On the mower's right side a sloping stay props the upright leg of the sensor arch. A two-part clamp joins them; you have the inner half, and the outer half is the cap.

Datum: the point where both tube axes cross, which lies in the parting plane. x runs level along the stay, y up, z towards your half. The leg is 33.7 mm across. The stay is 32 mm across, falls away at 13 degrees and ends 24 mm from the datum. The cap's face stands 0.4 mm from the parting plane. Its three M5 screws sit at (42, -35), (42, 22) and (74, 12) and reach 13 mm into your side.

A 3 g jolt pulls about 210 N along the stay. The clamp must grip the painted tubes without drilling them, and come apart for service. Outdoors. 400 a year.

Two tubes crossing at 77 degrees need two accurate half bores in one block, so I mill it from 6061-T6 bar, which is light and holds threads.

Its flat face stands 0.4 mm from the parting plane. With the cap that leaves 0.8 mm, so the screws squeeze the tubes before the halves meet. At 3 kN per screw and a friction of 0.15, the two tubes share a grip of about 2.7 kN. Most of it falls on the stay, which needs 210 N; along the leg only 210 x sin 13° = 47 N has to be held.

The body is 76 mm high. Round the leg it has a 27 mm radius, about 10 mm of wall. Along the stay it is 23 mm deep, 7 mm over the tube. A 12 mm radius blends the two.

Three M5 threads run through the block, and the screws engage 12.6 mm, or 2.5 diameters. They pass above and below the stay. The outer end is cut back to follow the stay and the screws.

The part in CadQuery (millimetres):

```python
"""Right clamp body. Its origin is on the leg's axis at the foot of the block, 43 mm below the datum; the axes point the same way."""

import math
import cadquery as cq

ARCH_D = 33.7
STAY_D = 32
STAY_RISE = 13
CLAMP_H = 76
CLAMP_R = 27
CLAMP_T = 23
CLAMP_SLIT = 0.4
CLAMP_STAY = 43
CLAMP_OUTLINE = [(-CLAMP_R, 0), (72, 0), (86, 62), (40, CLAMP_H), (-CLAMP_R, CLAMP_H)]
CLAMP_SCREWS, CLAMP_BLEND = [(42, 8), (42, 65), (74, 55)], 12
TAPPED_D = 5


def sin(a):
    return math.sin(math.radians(a))


def cos(a):
    return math.cos(math.radians(a))


waist = math.sqrt((CLAMP_R + CLAMP_BLEND) ** 2 - (CLAMP_T + CLAMP_BLEND) ** 2)
blend = CLAMP_R / (CLAMP_R + CLAMP_BLEND)

# Half section: the round body runs into the flat flange through a blend
section = (
    cq.Workplane("XZ")
    .moveTo(-CLAMP_R, 0)
    .threePointArc((0, CLAMP_R), (waist * blend, (CLAMP_T + CLAMP_BLEND) * blend))
    .tangentArcPoint((waist, CLAMP_T), relative=False)
    .lineTo(90, CLAMP_T)
    .lineTo(90, 0)
    .close()
)
outline = cq.Workplane("XY", origin=(0, 0, CLAMP_SLIT)).polyline(CLAMP_OUTLINE).close().extrude(CLAMP_R)

arch = cq.Workplane("XZ", origin=(0, -1, 0)).circle(ARCH_D / 2).extrude(-(CLAMP_H + 2))
stay_plane = cq.Plane(origin=(0, CLAMP_STAY, 0), xDir=(0, 0, 1), normal=(cos(STAY_RISE), -sin(STAY_RISE), 0))
stay = cq.Workplane(stay_plane).circle(STAY_D / 2).extrude(110)
screws = cq.Workplane("XY").pushPoints(CLAMP_SCREWS).circle(TAPPED_D / 2).extrude(CLAMP_R)

result = section.extrude(-CLAMP_H).intersect(outline).cut(arch).cut(stay).cut(screws)
```
